Please design the base of the scanner head. The head is built on it at the bench, then bolted to the vehicle as one piece. All positions are measured back from the scanner's tilt axis, and to the sides of the centre line.

- Frame: two rails, 30 mm wide and 50 deep, 55 mm to each side. M8 screws at 134 and 155; their nuts go on under the rails. At the front end the rails stop at 123.
- Two upright bars, 10 mm thick, 97 mm to each side: M6 screws from below at 137 and 157, 3 mm dowels at 119 and 147. The bars' bearings must stay in line.
- A control box, with its lid, covers 138 to 183, from 85 mm on one side to 60 on the other. M5 screws from below at 162, 22 mm to each side.
- A camera: M5 at 51 and 71, 25 mm to one side.

Room ends at 185. Scanner, bars and tilt drive weigh 8 kg together; reckon with 5 g. Two a year.

Everything shares one flat plate, so I cut it by laser from 12 mm 6061-T6, 228 by 212 mm. Aluminium keeps the nose light and needs no paint.

At 5 g the head pushes down with 390 N, about 145 mm ahead of the bars' feet: 57 N m. The plate tips about the rails' ends, and the rear pair of M8 screws holds it with about 1.5 kN, which is little for them.

The control box covers that rear pair. All four M8 holes are therefore countersunk, so that the box sits flat, and tapped, so that the screws stand in the plate like studs while the nuts go on below. They must be tight before the box is fitted. Plate and rail are 62 mm together, so the screws are 75 long. Stock countersunk screws of that length have a plain shank, which does not enter a tapped hole: these must be threaded right up to the head.

The dowel holes are drilled and reamed with both bars screwed on and lined up on a mandrel. Plate and bars are then marked as a set.

CAD program (CadQuery, mm):

```python
"""Shelf. x points forward, with the scanner's tilt axis at x = 995; y is 0 on the centre line, and negative on the camera's side, where the control box reaches 85 mm; the underside is on z = 0."""

import cadquery as cq

SIDES = (-1, 1)
CLEAR = {3: 3.4, 4: 4.5, 5: 5.5, 6: 6.6, 8: 9, 10: 11, 12: 13.5}
RAIL_Y = 55
SHELF_X, SHELF_W, SHELF_T, SHELF_BOLT_X = (812, 1040), 204, 12, (840, 861)
BAR_T = 10
BAR_SCREW_X = (838, 858)
BAR_DOWEL_X = (848, 876)
BAR_DOWEL_D = 3
TILT_BOX_AT = (812, -12)
TILT_BOX_SCREWS, CAMERA_AT = [(21, -10), (21, 34)], (934, -25)
BAR_Y = SHELF_W / 2 - BAR_T

shelf = (
    cq.Workplane("XY", origin=(SHELF_X[0], 0, 0))
    .box(SHELF_X[1] - SHELF_X[0], SHELF_W + 8, SHELF_T, centered=(False, True, False))
    .edges("|Z")
    .fillet(3)
    .faces(">Z")
    .workplane(origin=(0, 0, SHELF_T))
    .pushPoints([(x, s * (BAR_Y + BAR_T / 2)) for x in BAR_SCREW_X for s in SIDES])
    .hole(CLEAR[6])
    .pushPoints([(x, s * (BAR_Y + BAR_T / 2)) for x in BAR_DOWEL_X for s in SIDES])
    .hole(BAR_DOWEL_D)
    .pushPoints(
        [(TILT_BOX_AT[0] + x, TILT_BOX_AT[1] + y) for x, y in TILT_BOX_SCREWS]
        + [(CAMERA_AT[0] + x, CAMERA_AT[1]) for x in (-10, 10)]
    )
    .hole(CLEAR[5])
    .pushPoints([(x, s * RAIL_Y) for x in SHELF_BOLT_X for s in SIDES])
    .cskHole(8, 18, 90)  # tapped: the screws stand in the shelf as studs
)

result = shelf
```
